Each thigh of a small walking robot has two parallel plates, and this one is driven at the hip and guides the knee. From the hip axis, x backward and y up, it sits on a flange with a 10 mm pilot, four M3 threads on radius 12 at 45 degrees to the axes and a 3 mm dowel at y -12; at y -185 it holds a flanged bearing of 24 diameter, with 3.9 mm beyond its flange; and M3 spacers tie it to its twin at (±20, -100), (12, -48.5) and (10, -139). The hip drives it with up to 15.8 N m, a cable strap 3.6 wide must pass through it and round its front edge at y -75, and the four made a year should fit either leg.

To fit either leg the plate must work when turned over, so it is flat, with lead-ins on both faces of the two bores. That suits laser cutting from 4 mm sheet of 6061-T6; then the holes are drilled, the pilot and bearing seats bored, and the plate anodised. Four millimetres also just holds the bearing's 3.9.

The plate is 36 wide with round ends, which leaves 6 mm round the bearing. It widens to 52 at the middle pair of spacers.

Three slots save weight, and the middle one lets the strap through. The weakest section is at y -48.5, beside a slot and a spacer hole. If this plate alone took the hip's peak, 15,800 N mm over a section modulus of about 566 mm³ gives 28 MPa, a tenth of the alloy's yield.

The part in FreeCAD (millimetres):

```python
"""Outer thigh plate."""

import math
import FreeCAD as App
import Part
from FreeCAD import Vector


def polar(r, angle):
    return r * math.cos(math.radians(angle)), r * math.sin(math.radians(angle))


def ring(r, *angles):
    return [polar(r, a) for a in angles]


def grid(xs, ys):
    return [(x, y) for x in xs for y in ys]


THIGH = 185
CLEAR = {2: 2.4, 2.5: 2.9, 3: 3.4, 4: 4.5, 6: 6.6}
DOWEL_D = 3
LEAD_IN = 0.5
FIT = 0.02
PRESS = 0.015  # taken off a pressed seat
DOWEL_FREE = DOWEL_D + FIT
PILOT_D = 10
LINK_R = 12
LINK_SCREWS = ring(LINK_R, 45, 135, 225, 315)
FAR_D = 24
LINK_T, LINK_END_R = 4, 18
SPACER_DOWN, SPACER_Y = 100, 20  # the thigh's two spacers, from the hip
THIGH_HALF, THIGH_FLARE, THIGH_FLAT = 26, 28, 9
HIP_STOP, KNEE_STOP = (12, 48.5), (10, 46)  # stop pins in the thigh: backward, and from the axis


def around(*discs):
    """The outline that runs anticlockwise round discs (x, y, r). A negative radius is an inside corner."""
    discs = [disc for k, disc in enumerate(discs) if math.dist(disc, discs[k - 1]) > 1e-6]
    normals = []
    for (x0, y0, r0), (x1, y1, r1) in zip(discs, discs[1:] + discs[:1]):
        normals.append(math.atan2(y1 - y0, x1 - x0) - math.acos(round((r0 - r1) / math.hypot(x1 - x0, y1 - y0), 12)))

    def rim(disc, angle):
        return Vector(disc[0] + disc[2] * math.cos(angle), disc[1] + disc[2] * math.sin(angle), 0)

    edges = []
    for k, disc in enumerate(discs):
        comes, goes = normals[k - 1], normals[k]
        sweep = (goes - comes) % math.tau if disc[2] > 0 else -((comes - goes) % math.tau)
        if disc[2]:
            edges.append(Part.Arc(rim(disc, comes), rim(disc, comes + sweep / 2), rim(disc, goes)).toShape())
        start, end = rim(disc, goes), rim(discs[(k + 1) % len(discs)], goes)
        if (end - start).Length > 1e-6:
            edges.append(Part.LineSegment(start, end).toShape())
    return Part.Face(Part.Wire(edges))


def rounded(*corners):
    """An anticlockwise polygon whose corners (x, y, r) are rounded."""
    discs = []
    for k, (x, y, r) in enumerate(corners):
        here = Vector(x, y, 0)
        back, on = ((Vector(*corners[i % len(corners)][:2], 0) - here).normalize() for i in (k - 1, k + 1))
        centre = here + (back + on).normalize() * (r / math.sin(back.getAngle(on) / 2))
        discs.append((centre.x, centre.y, math.copysign(r, on.cross(back).z)))
    return around(*discs)


def both_sides(*corners):
    """A rounded polygon that is symmetric about y, from the corners of its right half, going up."""
    return rounded(*corners, *((-x, y, r) for x, y, r in reversed(corners)))


def slot(a, b, width):
    return around((*a, width / 2), (*b, width / 2))


def slab(face, z0, z1):
    return face.translated(Vector(0, 0, z0)).extrude(Vector(0, 0, z1 - z0))


def drilled(spots, d):
    return [Part.makeCylinder(d / 2, LINK_T, Vector(x, y, -LINK_T / 2)) for x, y in spots]


def seat(spot, d):
    """A bore with a lead-in at each mouth."""
    x, y = spot
    return drilled([spot], d) + [
        Part.makeCone(d / 2, d / 2 + LEAD_IN, LEAD_IN, Vector(x, y, LINK_T / 2 - LEAD_IN)),
        Part.makeCone(d / 2 + LEAD_IN, d / 2, LEAD_IN, Vector(x, y, -LINK_T / 2)),
    ]


def flange_holes(dowel):
    """The holes by which a link sits on an output flange."""
    return drilled(LINK_SCREWS, CLEAR[3]) + drilled([polar(LINK_R, dowel)], DOWEL_FREE) + seat((0, 0), PILOT_D)


def thigh_outline():
    """From the hip at the origin, the knee along -y."""
    return both_sides((LINK_END_R, -THIGH - LINK_END_R, LINK_END_R), (LINK_END_R, -SPACER_DOWN - THIGH_FLARE, 20), (THIGH_HALF, -SPACER_DOWN - THIGH_FLAT, 12),
                      (THIGH_HALF, -SPACER_DOWN + THIGH_FLAT, 12), (LINK_END_R, -SPACER_DOWN + THIGH_FLARE, 20), (LINK_END_R, LINK_END_R, LINK_END_R))


THIGH_TIES = grid((-SPACER_Y, SPACER_Y), (-SPACER_DOWN,)) + [(HIP_STOP[0], -HIP_STOP[1]), (KNEE_STOP[0], KNEE_STOP[1] - THIGH)]
THIGH_SLOTS = [((-5, -32), (-5, -58), 14), ((0, -82), (0, -116), 20), ((-5, -142), (-5, -154), 14)]
bearing_y = -THIGH

plate = slab(thigh_outline(), -LINK_T / 2, LINK_T / 2)
holes = flange_holes(270)
holes += seat((0, bearing_y), FAR_D - PRESS)
holes += drilled(THIGH_TIES, CLEAR[3])
for a, b, width in THIGH_SLOTS:
    holes.append(slab(slot(a, b, width), -LINK_T / 2, LINK_T / 2))

result = plate.cut(holes)
Part.show(result)
```
